Two screen heads stand on a column on top of a kiosk, and the 1.5 mm roof sheet can't bear them alone. Design the member that goes under the sheet along each of the column's two bolt lines, 110 apart. From the roof's centreline, each line has M6 bolts at x = ±125. The roof sheet ends at x = ±235, where the side walls' folded tops continue flat to ±246.5. Midway between the lines is a cable grommet 45 across. At worst, someone pulling on the heads puts 400 N down through one line's two bolts. It is dry inside; 400 pieces are needed a year.

A flat strip 40 wide and 1.5 thick would have a section modulus of only 15 mm³. The moment is 200 N × 121.5 mm = 24,300 N mm, so the strip would see 1,620 MPa and fold. Turning down both long edges to 25 mm raises the modulus to about 460 mm³, even at the bolt holes, and brings the stress to 53 MPa, with some 0.4 mm of sag.

The channel is DC01, laser cut and bent twice, then welded under the roof and coated with it. At 493 long it reaches the start of the side walls' bends, so it overlaps each side wall by 11.5 mm and ties the seam there. The 40 mm width keeps it clear of the grommet. Two 6.6 mm holes pass the bolts.

The model, in build123d:

```python
"""Top rail, drawn upside down: the face that meets the roof sheet is z = 0, and the turned edges rise from it."""

import math
from build123d import *

SKIN, SKIN_R = 1.5, 2  # the sheet's thickness and inside bend radius
CORNER_GAP = 0.2  # between the walls of a folded box
M6_HOLE = 6.6
WIDTH = 520
SHOULDER_R = 12
INNER_W = WIDTH - 2 * SKIN
RAIL_YS, RAIL_W, RAIL_H = (25, 135), 40, 25
NECK_BOLTS = [(x, y) for x in (-125, 125) for y in RAIL_YS]


def wall(plane, points, thickness):
    """A flat wall on plane, its thickness along the plane's normal."""
    with BuildSketch(plane) as outline:
        Polygon(*points, align=None)
    extrude(outline.sketch, amount=thickness, dir=plane.z_dir)


def oblong(x0, x1, y0, y1):
    return [(x0, y0), (x1, y0), (x1, y1), (x0, y1)]


def bend(plane, start, end, angle, thickness, radius):
    """Bends a wall's edge (the metal on its left) toward the plane's normal. Gives the next wall's plane: its origin mid-edge, y away from the bend."""
    a, b = plane.from_local_coords(start), plane.from_local_coords(end)
    edge = Plane((a + b) / 2, a - b, plane.z_dir)
    axis = Axis(edge.origin + edge.z_dir * (thickness + radius if angle > 0 else -radius), edge.x_dir * math.copysign(1, angle))
    with BuildSketch(Plane(edge.origin, edge.x_dir, -edge.y_dir)) as cut_edge:
        Rectangle((a - b).length, thickness, align=(Align.CENTER, Align.MIN))
    revolve(cut_edge.sketch, axis, abs(angle))
    turned = lambda way: way.rotate(Axis((0, 0, 0), axis.direction), abs(angle))
    return Plane(axis.position + turned(edge.origin - axis.position), edge.x_dir, turned(edge.z_dir))


def flange(plane, start, end, angle, flat, thickness, radius, wider=0):
    """A bend and a square flange with this much flat; wider closes the corners of a box."""
    leg = bend(plane, start, end, angle, thickness, radius)
    half = math.dist(start, end) / 2 + wider
    wall(leg, oblong(-half, half, 0, flat), thickness)
    return leg


def tray(plane, width, length, heights, thickness, radius):
    """A folded tray, by its outside sizes; heights are those of the walls at -y, +x, +y and -x (0 for none). Gives the walls' planes."""
    edge = thickness + radius
    insets = [edge * bool(height) for height in heights]
    corners = oblong(-width / 2 + insets[3], width / 2 - insets[1], -length / 2 + insets[0], length / 2 - insets[2])
    wall(plane, corners, thickness)
    wider = (radius - CORNER_GAP) * all(heights)
    return [flange(plane, a, b, 90, height - edge, thickness, radius, wider) for a, b, height in zip(corners, corners[1:] + corners[:1], heights) if height]


def pierce(plane, diameter, points, reach=4):
    """Round holes through the wall that lies on plane."""
    with BuildSketch(plane) as holes:
        with Locations(*points):
            Circle(diameter / 2)
    extrude(holes.sketch, amount=reach, both=True, mode=Mode.SUBTRACT)


with BuildPart() as rail:
    tray(Plane.XY, INNER_W - 2 * SHOULDER_R, RAIL_W, (RAIL_H, 0, RAIL_H, 0), SKIN, SKIN_R)
    pierce(Plane.XY, M6_HOLE, [(x, 0) for x, _ in NECK_BOLTS[1:3]])

result = rail.part
```
